- Signal contact on the end of a battery vehicle. A charging station's sprung contact presses on it and passes a 24 V signal of well under 1 A.
- Sits in a plastic carrier. Datum: the floor of its pocket, which is 21.3 × 33.3, corners R5.5, and 15 deep.
- The face must stand 1 mm proud of the carrier, so that the station touches metal first.
- Behind the pocket: 5 mm of plastic with a Ø9 hole in the middle.
- A ring cable lug, 11 mm across and 2.5 thick, is bolted on from behind with an M5 × 12 bolt and a 1.2 mm spring washer. The joint must not loosen as the plastic creeps.
- Indoor air, splashes, wiping at every docking.
- 200 a year.

The face has to conduct and stay clean under wiping; the joint behind must not depend on plastic. Copper, milled from bar in two set-ups, does both, and 200 a year pays for no tool.

The block is 21 × 33 × 16, so it stands 1 mm out of the 15 mm pocket with 0.15 mm of play a side. Its front edge is chamfered 0.8 mm for the station's contact to ride up on.

A round stem, Ø8.6, passes through the carrier and ends 0.2 mm behind it. The lug is therefore clamped on copper, and creep in the plastic cannot slacken the bolt. The lug is wider than the hole, so it also keeps the contact in its pocket.

The M5 thread starts in the stem and is 14 mm deep. The bolt uses 8.3 mm of it, and more than 5 mm of solid copper remains under the face.

The model, in CadQuery:

```python
"""Pilot contact."""

import cadquery as cq

CHARGER = (236, 118, 12)
CHARGER_SPIGOT = (170, 104, 8)
PILOT = (21, 33)
CONTACT_T, CONTACT_R, CONTACT_PROUD, CONTACT_THREAD = 16, 5.5, 1, 14
CONTACT_BOSS, BOSS_PLAY = {8: 14, 5: 9}, 0.4  # by thread; the boss passes the carrier, so that a lug is clamped on copper
PITCH = {3: 0.5, 4: 0.7, 5: 0.8, 6: 1, 8: 1.25, 10: 1.5, 16: 2, 22: 1.5}

CONTACT_SEAT = CHARGER[2] + CONTACT_PROUD - CONTACT_T
CONTACT_STEM = CONTACT_SEAT + CHARGER_SPIGOT[2] + 0.2  # ends just behind the carrier, where the lug's palm keeps it in
size = PILOT
m = 5

piece = (
    cq.Workplane("XY")
    .box(*size, CONTACT_T, centered=(True, True, False))
    .edges("|Z")
    .fillet(CONTACT_R)
    .faces(">Z")
    .edges()
    .chamfer(0.8)
    .faces("<Z")
    .workplane()
    .circle((CONTACT_BOSS[m] - BOSS_PLAY) / 2)
    .extrude(CONTACT_STEM)
    .faces("<Z")
    .workplane()
    .cboreHole(m - PITCH[m], m, CONTACT_THREAD, depth=CONTACT_THREAD + 2 * PITCH[m])
)

result = piece
```
